- Job: upper skin of a drone's centre frame. It works with a like skin 8 mm below and ties four arm fittings together.
- Datum: frame centre, x across, y forward.
- Arm fittings at (±120, ±90), each pointing outward at 45° to x. In each fitting's own axes, its body rises through the skin from 32 behind to 12 ahead of its pin, up to 38 wide.
- Each fitting is held by M4 screws at (-14, ±24) and (12, ±24), and by 4 mm spring pins at (13, ±13).
- Eight M3 screws at (±60, ±64) and (±60, ±94).
- Cable ducts, 18.6 mm across, at (0, 0) and (0, -78).
- Load: 35 N m of bending from each arm, shared as a push and a pull between the two skins through the spring pins; also twist of the whole frame.
- Outdoors. 100 a year.

The spring pins set material and thickness. With 2 mm skins 8 mm apart, the mid-planes are 10 mm apart, so 35 N m becomes 3.5 kN in this plate. Two pins share it: 1,750 N / (4 × 2 mm) is 220 MPa. That is under half the yield of 7075-T6, but too near that of 6061.

The plate is flat, so it is laser-cut, with no tool to pay for. The pin holes are the exception: they are drilled in a jig shared with the lower skin, because a pin must fit both.

The outline, 306 × 246 mm, follows the four fittings. The windows stay small and round, one of 60 mm and two of 28, because the plate carries the frame's twist in shear and a large cut-out would break that path. The central one also passes a duct. The fittings' openings have 0.4 mm clearance, so the pins locate and the edges do not. Black anodising protects it.

The model, in build123d:

```python
"""Upper plate."""

import math
from build123d import *

HINGE_X, HINGE_Y = 120, 90  # the arm pins
QUARTERS = [(1, 1, 45), (-1, 1, 135), (-1, -1, 225), (1, -1, 315)]  # side, end and heading of each arm
CLEAR = {2: 2.4, 3: 3.4, 4: 4.5}  # ISO 273 holes
PLATE_T = 2
PLATE_QUARTER = [(136, 40), (153, 72), (153, 88), (118, 123), (102, 123), (70, 104)]
PLATE_R = 8
PLATE_WINDOW, SIDE_WINDOW, SIDE_WINDOW_X = 60, 28, 110  # small and round: the plates take the frame's twist in shear
FRAME_BOLTS = [(60, 64), (60, 94)]  # through box, plates, spacers and keel
DUCT_RELIEF = 20
CLINCH_RELIEF = 7.5
PIN_D = 8
FORK_WALL, FORK_BACK = 19, 32  # the back wall's two faces; the front one is the arm's stop
FORK_HALF, FORK_HEEL, FORK_NOSE = 19, 11, 12
FORK_BOLT_X = (-14, 12)
FORK_BOLT_Y = 24
FORK_BOLTS = [(x, s * FORK_BOLT_Y) for x in FORK_BOLT_X for s in (1, -1)]
DOWEL_D = 4
DOWELS = [(13, 13), (13, -13)]  # they line up both forks, and pass the arm's moment to the plates; their slots lie along the arm
LATCH_R = 14
LATCH_BORE = 9.2
POD_Y = -80
POD_BOLT = (43, 34)
RADIO_Y = -78
RADIO_BOLT = 30
GIMBAL_Y = 191
CUT = Mode.SUBTRACT


def polar(r, angle):
    return (r * math.cos(math.radians(angle)), r * math.sin(math.radians(angle)))


def four(x, y):
    return [(x, y), (-x, y), (-x, -y), (x, -y)]


def all_round(quarter):
    """A polygon that is symmetric about both axes, from its corners in the first quarter."""
    half = quarter + [(-x, y) for x, y in reversed(quarter)]
    return half + [(-x, -y) for x, y in half]


CORNERS = [Pos(x * HINGE_X, y * HINGE_Y, 0) * Rot(0, 0, a) for x, y, a in QUARTERS]
PLATE_DOWELS = [tuple((corner * Pos(at)).position)[:2] for corner in CORNERS for at in DOWELS]
SPACERS = [p for bolt in FRAME_BOLTS for p in four(*bolt)]
POD_BOLTS = [(x, POD_Y + y) for x, y in four(*POD_BOLT)]
RADIO_BOLTS = [(0, RADIO_Y + RADIO_BOLT), (0, RADIO_Y - RADIO_BOLT)]
DUCTS = [(0, RADIO_Y), (0, 0), (0, GIMBAL_Y)]  # to the radio, the downward sensor and the gimbal


def fork_outline():
    """The arm fork above its flange, seen from above."""
    nose = polar(FORK_NOSE, 69)
    with BuildSketch() as outline:
        with BuildLine():
            Polyline(nose, (-FORK_WALL, FORK_HALF), (-FORK_BACK + FORK_HALF - FORK_HEEL, FORK_HALF), (-FORK_BACK, FORK_HEEL), (-FORK_BACK, 0))
            RadiusArc((FORK_NOSE, 0), nose, -FORK_NOSE)
            mirror(about=Plane.XZ)
        make_face()
    return outline.sketch


upper = True
drilled = True

fork = offset(fork_outline(), 0.4)
with BuildPart() as plate:
    with BuildSketch() as flat:
        Polygon(*all_round(PLATE_QUARTER), align=None)
        fillet(flat.vertices(), PLATE_R)
        Circle(PLATE_WINDOW / 2, mode=CUT)
        with Locations((SIDE_WINDOW_X, 0), (-SIDE_WINDOW_X, 0)):
            Circle(SIDE_WINDOW / 2, mode=CUT)
        with Locations(*SPACERS):
            Circle(CLEAR[3] / 2, mode=CUT)
        with Locations(DUCTS[0]):
            Circle(DUCT_RELIEF / 2, mode=CUT)
        if not upper:
            with Locations(*POD_BOLTS[:2], RADIO_BOLTS[0]):
                Circle(CLINCH_RELIEF / 2, mode=CUT)
        if drilled:
            with Locations(*PLATE_DOWELS):
                Circle(DOWEL_D / 2, mode=CUT)
        with Locations(*CORNERS):
            with Locations(*FORK_BOLTS):
                Circle(CLEAR[4] / 2, mode=CUT)
            if upper:
                add(fork, mode=CUT)
            else:
                Circle(PIN_D / 2 + 0.25, mode=CUT)
                with Locations((-LATCH_R, 0)):
                    Circle(LATCH_BORE / 2 + 0.4, mode=CUT)
    extrude(amount=PLATE_T)

result = plate.part
```
